Lower half of the clamp that holds two folding blades on a drone's motor. 480 a year.

Datum: rotor axis, z = 0 at the motor's seat.
- Motor: M4 threads on a rectangle 23 x 15 mm, and a centring head 15.95 mm across and 3 mm high.
- Blades turn on M5 bolts at x ±33, which reach 5.4 mm into this part. Each root is 10 mm high with 12 mm radius, and runs into a neck 22 mm wide. With washers and a friction ring it fills 13.6 mm, on a steel sleeve 8 mm across.
- A cap lies on top of the sleeves and takes the bolts' upper ends. It must be supported in the middle too.
- Each blade folds 105 degrees to either side and must then be stopped.

At 4,500 rpm each blade pulls outward with 2.65 kN, its centre 7.6 mm above this part. Peak torque is 6 N m. Outdoors.

Each bolt is held at both ends. With the blade 7.6 mm above this part and 6 mm below the cap, the hub takes 44% of 2.65 kN, about 1.17 kN. On 5.4 mm of M5 thread in an 8 mm plate that is 43 MPa.

A pillar rises 13.6 mm from the plate, level with the sleeves, so the cap lies flat. The four motor screws pass through it and clamp cap, hub and motor together. The pillar is also the blades' stop: at 37.2 x 26 mm with 2 mm corners, it meets a blade's neck at 105 degrees either way.

Plate and pillar are milled as one piece from 7075-T6 and anodised. The outline is 92 mm long and 32 mm wide in the middle, with ends of 13 mm radius, just larger than the blade roots. A 16 mm bore with a small lead-in fits over the centring head.

The part in FreeCAD (millimetres):

```python
"""Propeller hub."""

import FreeCAD as App
import Part
from FreeCAD import Vector
from math import atan2, cos, degrees, radians, sin, tan

BLADE_FOLD_MOST = 105
LEAD_IN = 0.5
CLEAR = {3: 3.4, 4: 4.5, 5: 5.5}
SHAFT_HEAD_D = 16
BLADE_BOLT_R, CLAMP_END_R, CLAMP_MID_W = 33, 13, 32
HUB_T = 8
ROOT_H = 10
BLADE_WASHER_T = 1
FRICTION_GAP = 1.6
PILLAR_H = ROOT_H + 2 * BLADE_WASHER_T + FRICTION_GAP
PROP_SCREWS, PILLAR_W, PILLAR_CORNER, NECK_W = (23, 15), 26, 2, 22
PILLAR_LENGTH = 2 * (BLADE_BOLT_R + PILLAR_CORNER - (NECK_W / 2 + PILLAR_CORNER) / cos(radians(BLADE_FOLD_MOST - 90))
                     - (PILLAR_W / 2 - PILLAR_CORNER) * tan(radians(BLADE_FOLD_MOST - 90)))


def polar(r, angle):
    return r * cos(radians(angle)), r * sin(radians(angle))


def corners(length, width, x=0, y=0):
    return [(x + a * length / 2, y + b * width / 2) for a in (-1, 1) for b in (-1, 1)]


def clamp_outline():
    """The oblong of hub and cap: round ends joined by two flat arcs."""
    rise = CLAMP_MID_W / 2 - CLAMP_END_R
    drop = (BLADE_BOLT_R ** 2 - rise ** 2) / (2 * rise)
    x, y = polar(CLAMP_END_R, degrees(atan2(drop, BLADE_BOLT_R)))
    edges = []
    for s in (-1, 1):
        start = Vector(s * (BLADE_BOLT_R + x), -s * y, 0)
        middle = Vector(s * (BLADE_BOLT_R + x), s * y, 0)
        end = Vector(-s * (BLADE_BOLT_R + x), s * y, 0)
        edges.append(Part.Arc(start, Vector(s * (BLADE_BOLT_R + CLAMP_END_R), 0, 0), middle).toShape())
        edges.append(Part.Arc(middle, Vector(0, s * CLAMP_MID_W / 2, 0), end).toShape())
    return Part.Face(Part.Wire(edges))


BLADE_BOLTS = [(BLADE_BOLT_R, 0), (-BLADE_BOLT_R, 0)]

outline = clamp_outline()
hub = outline.extrude(Vector(0, 0, HUB_T))
pillar = Part.makeBox(PILLAR_LENGTH, PILLAR_W, HUB_T + PILLAR_H, Vector(-PILLAR_LENGTH / 2, -PILLAR_W / 2, 0))
pillar = pillar.makeFillet(PILLAR_CORNER, [e for e in pillar.Edges if e.BoundBox.ZLength > HUB_T])
hub = hub.fuse(pillar).removeSplitter()
for points, d in ((corners(*PROP_SCREWS), CLEAR[4]), (BLADE_BOLTS, 5), ([(0, 0)], SHAFT_HEAD_D)):
    for x, y in points:
        hub = hub.cut(Part.makeCylinder(d / 2, HUB_T + PILLAR_H, Vector(x, y, 0)))
hub = hub.cut(Part.makeCone(SHAFT_HEAD_D / 2 + LEAD_IN, SHAFT_HEAD_D / 2, LEAD_IN))

result = hub.removeSplitter()
Part.show(result)
```
